Design the crank-side cover of a pasta machine's cutting head; 50,000 a year. Coordinates are (y, z) from the machine's middle and the worktop, with x outward from the end plate's inner face.

The end plate's rim is 1.2 mm thick and 6 mm high, with a 1.2 mm radius inside its bend. Its outer corners are (−126.5, 103.3), (−47.2, 96.1), (−28.9, 130.5), (−54, 142), (−112.5, 138.3) and (−131.8, 110.5), rounded by 5 mm, but 8 at (−54, 142). Along the edge from (−47.2, 96.1) to (−28.9, 130.5), a fixed bracket lip reaches 2.85 mm inside the outline, between x 2.9 and 8.9.

Two 12 mm crank sockets turn at (−53.5, 118.5) and (−90, 118.5) and end at x 15.7. A post at (−78.2, 129) takes an M3 countersunk screw; its 90° mouth is 5.6 mm wide at x 14.7. The cover is only handled and brushed dry.

With no load to carry, the cover can be thin: 0.6 mm DC01 steel, drawn to a shallow cup, trimmed and painted black.

The wall nests inside the plate's rim with 0.1 mm of play, so the rim locates it and one screw is enough. Along the bracket's edge that fit would hit the lip. There the wall is set back by a further 1.95 mm, which leaves 0.4 mm beside the lip.

Moved straight back, the two corners of this edge would tilt the walls next to it. Their play in the rim would shrink to 0.01 mm at the upper corner, less than a coat of paint, and grow to 0.8 mm at the lower. So the corners slide back along the lines of the rim's neighbouring edges, to (−30.68, 131.33) and (−49.32, 96.27), measured before the 1.3 mm inset for rim and play. That keeps the 0.1 mm.

The face stands 16.2 mm out, so the socket ends lie 0.5 mm below its surface. Their 13.5 mm holes leave 0.75 mm all round. The outer edge has a 3 mm radius for drawing.

Round the screw hole, a 90° dimple 1.65 mm deep seats in the post's mouth. It takes the clamping force on a cone, centres the cover and sinks the screw head. The holes are pierced after drawing, so that they stay in line with the sockets.

The model, in FreeCAD:

```python
"""Crank head cover. It is drawn with x outward, then mirrored for the crank side, so that outward is -x in the result."""

from math import cos, radians, sin, tan

import FreeCAD as App
import Part
from FreeCAD import Vector

PLATE_T = 1.2
PLATE_BEND = 1.2
TOP = 124
SLANT_Y, SLANT = -30.5, 28  # the edge that the head slides down
COVER_T, COVER_R, COVER_OUT, COVER_PLAY = 0.6, 3, 16.2, 0.1
POST_SCREW = 3.2
DIMPLE_D = 6.9
DIMPLE_DEEP = 1.65
HEAD_POST = (-78.2, 129)
HEAD_GAP, LIP_ROOM = 1.65, 1.95  # from that slanted edge to the end plate's rim, and the cover's set-back for the bracket's lip
CUTTER_Z = 118.5
WIDE_Y = -53.5
NARROW_Y = -90
SOCKET_D = 12
CORNER_R, TOP_CORNER_R = 5, 8
OUTWARD = Vector(1, 0, 0)


def polar(r, angle):
    return Vector(r * cos(radians(angle)), r * sin(radians(angle)), 0)


def slant(down, out=0):
    """(y, z) of a point so far down the slanted edge of the machine's fixed side plate, and so far out from it."""
    point = Vector(SLANT_Y, TOP, 0) + polar(down, 270 - SLANT) + polar(out, 180 - SLANT)
    return point.x, point.y


def head_corners(back=0):
    """(y, z) round an end plate of the head. For each mm that the slanted edge is set back, its corners
    move 0.42 and 0.06 mm down the slant, which keeps them on the lines of the neighbouring edges."""
    return [(-126.5, 103.3), slant(32.5 + 0.42 * back, HEAD_GAP + back), slant(-6.5 + 0.06 * back, HEAD_GAP + back), (-54, 142), (-112.5, 138.3), (-131.8, 110.5)]


def upright_edges(shape):
    """The edges that run along x, from the lowest to the highest."""
    edges = [e for e in shape.Edges if e.BoundBox.XLength > 1]
    return sorted(edges, key=lambda e: e.CenterOfMass.z)


def head_cover_form(inset):
    rim = PLATE_T + PLATE_BEND
    back = PLATE_T + COVER_PLAY + inset
    corners = [Vector(rim, y, z) for y, z in head_corners(LIP_ROOM)]
    outline = Part.makePolygon(corners + corners[:1]).makeOffset2D(-back)
    form = Part.Face(outline).extrude(OUTWARD * (COVER_OUT - inset - rim))
    form = form.makeFillet(CORNER_R - back, upright_edges(form)[:-1])
    form = form.makeFillet(TOP_CORNER_R - back, upright_edges(form)[-1:])
    outer_face = max(form.Faces, key=lambda f: f.CenterOfMass.x)
    return form.makeFillet(COVER_R - inset, outer_face.Edges)


def dimple(at, inset):
    """The countersunk seat of a cover screw; it nests in the mouth of the post."""
    deep, r = DIMPLE_DEEP, DIMPLE_D / 2 + inset * tan(radians(22.5))
    return Part.makeCone(r - deep, r, deep, Vector(COVER_OUT - inset - deep, *at), OUTWARD)


def hole(d, y, z):
    return Part.makeCylinder(d / 2, COVER_OUT, Vector(0, y, z), OUTWARD)


inside = head_cover_form(COVER_T).cut(dimple(HEAD_POST, COVER_T))

cover = head_cover_form(0).cut(inside)
cover = cover.cut(hole(POST_SCREW, *HEAD_POST))
cover = cover.cut(Part.makeCone(0, DIMPLE_D / 2, DIMPLE_D / 2, Vector(COVER_OUT - DIMPLE_D / 2, *HEAD_POST), OUTWARD))
for y in (WIDE_Y, NARROW_Y):
    cover = cover.cut(hole(SOCKET_D + 1.5, y, CUTTER_Z))

result = cover.mirror(Vector(0, 0, 0), OUTWARD)
Part.show(result)
```
